The left control surface of a small drone's wing has two thin skins, and something must keep them apart and in shape. Measure from the inner end of the hinge line.

- Span of the surface: 271.5 mm, hinge swept back 21.5 degrees.
- Hinge line to trailing edge, along the flight direction: 53.6 mm inboard, 37.5 mm outboard.
- Distance between skins at the hinge: 11.6 mm inboard, 7.6 mm outboard, tapering to the trailing edge; profile supplied.
- The hinge is a cloth strip under the upper skin, with a 1 mm gap to the wing's upright rear face. Travel is 30 degrees up and 20 degrees down.
- A horn block, 13.8 mm wide and reaching 23 mm behind the hinge, is bonded to both skins 118 mm out. Its two rear corners are chamfered 2 mm.
- Air load: 460 Pa over the surface, about 6 N.
- 200 a year.

The skins carry the bending and the horn block carries the rod's force, so the core only has to carry the slight shear between the skins and hold its shape at little mass. Rigid foam does that. It is routed from both sides of a block, because both faces are curved.

The front face leans back 20 degrees from the hinge. At full down travel it stands parallel to the wing's rear face, so the lower edge does not jam. With an upright face the surface could hardly move down.

I stop the foam 8 mm before the trailing edge. It is only about 2 mm thick there, and beyond that the router would leave a feather edge that breaks in handling. The skins close the last stretch by themselves.

The notch for the horn block is 14.2 mm wide, a 0.2 mm glue line on each side, with 3 mm corners for the cutter. Behind it 13 mm of foam runs through, so the core stays in one piece.

The part in build123d (millimetres):

```python
"""Left elevon core, drawn in the wing's own axes: x outboard, y up, z ahead.

The inner end of the hinge line is at about x 155.5, y 5.4, z 153.
"""

from functools import cache
from math import cos, radians, tan
from build123d import *

PLAY = 0.2  # added to the horn block's nominal size for its notch
SEAM = 0.08  # half the glue line between two mouldings
SKIN = 0.45
THROUGH = 60
LEFT = 1
UPPER = 1
LOWER = -1
ROOT, STUB, PANEL_END, TIP_START, HALF_SPAN = 32.5, 46, 424, 448, 485
ROOT_FRONT, ROOT_REAR, FRONT_SWEEP, REAR_SWEEP = 400, 136, 25.5, 18.5
ELEVON_IN = 155.5
ELEVON_OUT = 427
HORN_X, HORN_Z, HINGE_SWEEP = 273.5, 106.5, 21.5
HINGE_GAP = 1
HINGE_BEVEL = 20
CLOTH = 0.2
CORE_SHORT = 8
HORN_BLOCK = (14, 23)
HORN_BLOCK_R = 3


def front_edge(x):
    return ROOT_FRONT - (max(x, STUB) - STUB) * tan(radians(FRONT_SWEEP))


def rear_edge(x):
    return ROOT_REAR - (x - STUB) * tan(radians(REAR_SWEEP))


def hinge_line(x):
    return HORN_Z - (x - HORN_X) * tan(radians(HINGE_SWEEP))


ROOT_SECTION = (27.5, 5.5, 1)
PANEL = [(x, front_edge(x), rear_edge(x), *section) for x, section in ((ROOT - 4, ROOT_SECTION), (STUB, ROOT_SECTION), (PANEL_END, (19.5, 2.4, 3)))]
BLEND = [PANEL[-1], (436, 213, rear_edge(436), 18.8, 2.3, 2.9), (TIP_START, 205, rear_edge(TIP_START), 17, 2.1, 2.6)]
TIP = [BLEND[-1], (455, 200, 25, 15, 1.8, 2.3), (462, 194.5, 48, 12.5, 1.5, 1.9), (469, 188, 71, 9.7, 1.2, 1.5), (475, 182, 91, 7, 0.9, 1.1),
       (480, 175, 109, 4.3, 0.5, 0.7), (483.5, 166, 126, 1.9, 0.2, 0.3), (HALF_SPAN, 157, 139, 0.4, 0, 0)]


def aerofoil(u, chord, thick, camber, reflex, face):
    """A reflexed section at u squared of its chord: z from the leading edge, and y."""
    s = u * u
    half = 5 * thick * (0.2969 * u - 0.126 * s - 0.3516 * s ** 2 + 0.2843 * s ** 3 - 0.1036 * s ** 4)  # NACA four-digit thickness
    return -chord * s, face * (half + SEAM) + 6.75 * s * (1 - s) * (camber * (1 - s) - reflex * s)


def wing_curve(row, face, out):
    """One face of a wing section, out from the core."""
    x, front, rear, *section = row
    steps, points = [(k / 20) ** 1.2 for k in range(21)], []
    for u in steps:
        z, y = aerofoil(u, front - SKIN - rear, *section, face)
        (z0, y0), (z1, y1) = (aerofoil(u + d, 10, 1, 0, 0, UPPER) for d in (-0.001, 0.001))
        points.append(Vector(x, y, front - SKIN + z) + Vector(0, face * (z0 - z1), max(y1 - y0, 0)).normalized() * out)
    return Edge.make_spline(points, parameters=steps)


def between(a, b):
    return Wire([a, Edge.make_line(a @ 1, b @ 1), b, Edge.make_line(b @ 0, a @ 0)])


def panel_row(x):
    inner, outer = PANEL[1:] if x > STUB else PANEL[:2]
    return [a + (b - a) * (x - inner[0]) / (outer[0] - inner[0]) for a, b in zip(inner, outer)]


def on_core(x, z, face):
    """The point of the core's face over x, z."""
    _, front, rear, *section = panel_row(x)
    chord = front - SKIN - rear
    return Vector(x, aerofoil(((front - SKIN - z) / chord) ** 0.5, chord, *section, face)[1], z)


def wing_loft(section):
    panel, blend, tip = (Solid.make_loft([section(row) for row in rows], ruled=rows is PANEL) for rows in (PANEL, BLEND, TIP))
    return panel.fuse(blend, tip).solid()


@cache
def core_body():
    return wing_loft(lambda row: between(wing_curve(row, UPPER, 0), wing_curve(row, LOWER, 0)))


def along(a, b, side, origin=None):
    """A frame in a wing whose x lies on the line from a to b, with y up and z ahead."""
    flip = lambda p: Vector(side * p.X, p.Y, p.Z)
    way = (flip(b) - flip(a)).normalized() * side
    return Plane(flip(origin or (a + b) / 2), x_dir=way, z_dir=way.cross(Vector(0, 1, 0))).location


def hinge_ends():
    return [on_core(x, hinge_line(x) - HINGE_GAP / 2, UPPER) - (0, CLOTH / 2, 0) for x in (ELEVON_IN, ELEVON_OUT)]


def hinge_frame(side):
    a, b = hinge_ends()
    return along(a, b, side, a + (b - a) * ((HORN_X - a.X) / (b.X - a.X)))


HINGE_PLAN = Location((HORN_X, HORN_Z), -HINGE_SWEEP)


def elevon_outline(behind, short):
    """An elevon's layer. behind: how far it starts aft of the hinge line at each end; short: how far it ends before the trailing edge."""
    ends, slant = (ELEVON_IN, ELEVON_OUT), cos(radians(HINGE_SWEEP))
    with BuildSketch() as plan:
        Polygon(*((x, rear_edge(x) + short) for x in ends), *[(x, hinge_line(x) - d / slant) for x, d in zip(ends, behind)][::-1], align=None)
    return plan.sketch


def horn_block_notch():
    with BuildSketch() as plan:
        with Locations(HINGE_PLAN):
            RectangleRounded(HORN_BLOCK[0] + PLAY, 2 * (HORN_BLOCK[1] + PLAY) + HINGE_GAP, HORN_BLOCK_R)
    return plan.sketch


def trimmed(body, outline):
    with BuildPart() as piece:
        add(body)
        with BuildSketch(Plane.XZ):
            add(outline)
        extrude(amount=THROUGH, both=True, mode=Mode.INTERSECT)
    return piece.part


def bevel_plane():
    """The elevon's front face, which leaves the groove under the hinge; its normal points into the groove."""
    return Plane(hinge_frame(LEFT) * Pos(0, 0, -HINGE_GAP / 2 - SEAM) * Rot(HINGE_BEVEL, 0, 0))


@cache
def elevon_core():
    with BuildPart() as core:
        add(trimmed(core_body(), elevon_outline((0, 0), CORE_SHORT) - horn_block_notch()))
        split(bisect_by=bevel_plane(), keep=Keep.BOTTOM)
    return core.part


result = elevon_core()
```
